- Two of these hold a robot's rear bumper bar off its tail panel.
- Datum: midway between two M6 threads, on the panel's outer face; x sideways, y up the panel, z outward.
- Threads at x = ±18, in a steel plate behind the panel that reaches 30 mm below them.
- Bar: steel tube, 20 mm square with 3 mm corner radii, running along x. Its centre is at y = -43, z = 60.
- A rubber strip covers the bar's outer face; leave that face free.
- Load: a 2000 N knock on the bar toward the panel, which may fall on one of the pair.
- Outdoors, with road salt.
- 400 a year.

The bar lies lower than its screws, so the knock bends whatever joins them. An angle does this with a single bend: a foot on the panel, and an arm that lies on top of the bar and is welded to it.

I cut it from 6.35 mm S355, 60 mm wide. The foot's flat ends where the bend begins, 15.7 mm below the screws, and the knock acts 27.3 mm below that. The 55 N m on a 60 × 6.35 mm section makes 136 MPa, against 355. The two screws share 55 / 0.0157 = 3.5 kN.

The inside radius is 11 mm. The arm stops at z = 67, 3 mm short of the bar's outer face. It ends where the tube's flat does, which leaves room for the weld and keeps it off the rubber. The holes are 6.6 mm. The stay is powder coated together with the bar.

The part in CadQuery (millimetres):

```python
"""Rear stay."""

import cadquery as cq

CLEAR = {3: 3.4, 4: 4.5, 5: 5.5, 6: 6.6, 8: 9}  # clearance holes

STAY_HOLES = (-18, 18)
REAR_BAR_DROP = 43
BAR = 20
BAR_R = 3
REAR_REACH = 70
STAY_W = 60
STAY_T = 6.35


def stay(drop, reach, screw):
    """An angle whose foot lies on z = 0 with its two holes on the x axis, and whose arm stands out along z to the bar, a drop below.

    Before it yields, one stay takes 5.2 kN on the bar toward the panel, 2.6 kN away from it and 1.9 kN up it,
    so the robot is pushed, towed and slung by its bumpers."""
    top, heel = 11, BAR / 2 - drop
    radius = 11  # inside the bend
    bend = radius + STAY_T
    return (
        cq.Workplane("YZ")
        .moveTo(top, 0)
        .lineTo(heel + bend, 0)
        .tangentArcPoint((heel, bend), relative=False)
        .lineTo(heel, reach)
        .lineTo(heel + STAY_T, reach)
        .lineTo(heel + STAY_T, bend)
        .tangentArcPoint((heel + bend, STAY_T), relative=False)
        .lineTo(top, STAY_T)
        .close()
        .extrude(STAY_W / 2, both=True)
        .copyWorkplane(cq.Workplane("XY"))
        .pushPoints([(x, 0) for x in STAY_HOLES])
        .circle(CLEAR[screw] / 2)
        .cutBlind(STAY_T)
    )


result = stay(REAR_BAR_DROP, REAR_REACH - BAR_R, 6)
```
